Inside a toy's battery box, this contact joins the plus end of one AA cell to the minus end of the next. There are three in each box, so 90,000 a year.

Datum is the plus cell's axis on the end wall. The next cell's axis is 14.8 mm away. The walls are 52.8 mm apart and cells run from 49.5 to 50.5 mm long, so the contact must follow 1 mm of scatter.

The plus pip presses the contact onto the wall. Lips hold it there in a slot 0.3 mm high that opens only toward the box's side. In two places the slot runs across the line between the cells and is 7.55 mm wide, from 4.35 mm beyond the datum to 3.2 mm on the near side. In the third it runs along that line and is 8.7 mm wide.

The contact must stay put without a cell. Current is up to 0.75 A.

One strip does both jobs: a flat pad under the pip and a leaf that springs at the next cell. I stamp it from 301 spring steel, 0.3 mm thick and nickel-plated for a good contact.

The pad is 8.6 mm wide and runs from 4.3 mm beyond the datum to 3.2 mm on the near side, so it fits either slot. It has teeth of 0.25 mm on its far edge for the slots that run across, and on its sides for the one that runs along. In the slot that runs along, both side teeth bite into the plastic. In the slots that run across, only the leading tooth does, as the lip on the far edge ends 2.4 mm past the datum, short of the other tooth.

The free leaf rises at 16 degrees and narrows from 6 to 2.4 mm, which spreads the bending along it. Its knee meets the next cell within 1 mm of the axis, and the tip turns back to the wall so that a cell cannot catch it.

The shape is drawn free, as it leaves the tool, with the knee 3.7 mm from the wall. A 50.3 mm cell presses the leaf down to 9 degrees and the knee to 2.2 mm. A link formed to that pressed shape would not press on such a cell at all, and would miss a 49.5 mm one by 0.8 mm. From the free shape, cells of 49.5 to 50.5 mm push the knee back by 0.7 to 1.7 mm. I expect 2 to 5 N over the range of cells, to be tested.

The model, in CadQuery:

```python
"""Cell link."""

import math
import cadquery as cq

CELL_L = 50.3
CELL_PITCH = 14.8
CARRIER_END = 28.1
CARRIER_WALL = 1.7
SEAT = CARRIER_END - CARRIER_WALL  # the contacts lie on the inside of the end walls
PAD_W, PAD_FAR, PAD_NEAR = 8.6, 4.3, 3.2  # the pad for a plus end: its width, and its edges from the cell's axis
TOOTH, TOOTH_L, TOOTH_AT = 0.25, 1.3, 3  # the barbs that hold a pad in its slot
LEAF_T, LEAF_R, LEAF_W, LEAF_HEAD = 0.3, 1.2, 6, 2.4
LEAF_RISE = 16  # of the free leaf, as it is made
LEAF_PRESSED = 9  # its rise with a cell of CELL_L in place, which sets its length
LEAF_KNEE = 45
LEAF_TIP = 0.6
WING_AT = 8.4  # sets where the leaf's taper ends


def polar(radius, angle):
    return radius * math.cos(math.radians(angle)), radius * math.sin(math.radians(angle))


def bent_strip(plane, runs, thickness, radius):
    """Section of a strip that leaves the origin along +x: straight lengths, each with the bend that follows it."""
    lengths = [length for length, _ in runs]
    bends = [bend for _, bend in runs[:-1]]
    way_back = list(zip(reversed(lengths), [-bend for bend in reversed(bends)] + [0]))

    section, heading = cq.Workplane(plane).moveTo(0, 0), 0
    # out along the lower side, back along the upper one: the strip is always on the left
    for way in (runs, way_back):
        for length, bend in way:
            section = section.polarLine(length, heading)
            if bend:
                r = radius + thickness if bend > 0 else radius
                chord = 2 * r * math.sin(math.radians(abs(bend) / 2))
                section = section.tangentArcPoint(polar(chord, heading + bend / 2))
                heading += bend
        if way is runs:
            section = section.polarLine(thickness, heading + 90)
            heading += 180
    return section.close()


CELL_BACK = CELL_L + LEAF_T - SEAT
LEAF_ROOT = PAD_NEAR + LEAF_T
LEAF_REACH = SEAT - CELL_BACK
LEAF_RUN = (LEAF_REACH - LEAF_T - (2 * LEAF_R + LEAF_T) * (1 - math.cos(math.radians(LEAF_PRESSED)))) / math.sin(math.radians(LEAF_PRESSED))
LEAF = [(LEAF_ROOT, LEAF_RISE), (LEAF_RUN, -LEAF_KNEE), (LEAF_TIP, 0)]


def pad_corners(far):
    """The +x half of a pad, from its far edge to its near one, with a barb for each way of sliding in."""
    half = PAD_W / 2
    side_barb = [(half, -TOOTH_AT), (half + TOOTH, -TOOTH_AT), (half, TOOTH_L - TOOTH_AT)]
    return [(half - TOOTH_L, -far), (half - TOOTH_L, -far - TOOTH), (half, -far), *side_barb, (half, PAD_NEAR)]


def both_halves(corners):
    return [*corners, *[(-x, y) for x, y in reversed(corners)]]


taper_end = LEAF_ROOT + polar(WING_AT, LEAF_RISE)[0] + polar(LEAF_R + LEAF_T, LEAF_RISE)[1]

leaf_outline = (
    cq.Workplane("XY")
    .polyline(both_halves([(LEAF_W / 2, 0), (LEAF_W / 2, LEAF_ROOT + LEAF_T), (LEAF_HEAD / 2, taper_end), (LEAF_HEAD / 2, 2 * CELL_PITCH)]))
    .close()
    .extrude(2 * LEAF_REACH)
)
leaf = bent_strip("YZ", LEAF, LEAF_T, LEAF_R).extrude(LEAF_W / 2, both=True).intersect(leaf_outline)
pad = cq.Workplane("XY").polyline(both_halves(pad_corners(PAD_FAR))).close().extrude(LEAF_T)

result = leaf.union(pad)
```
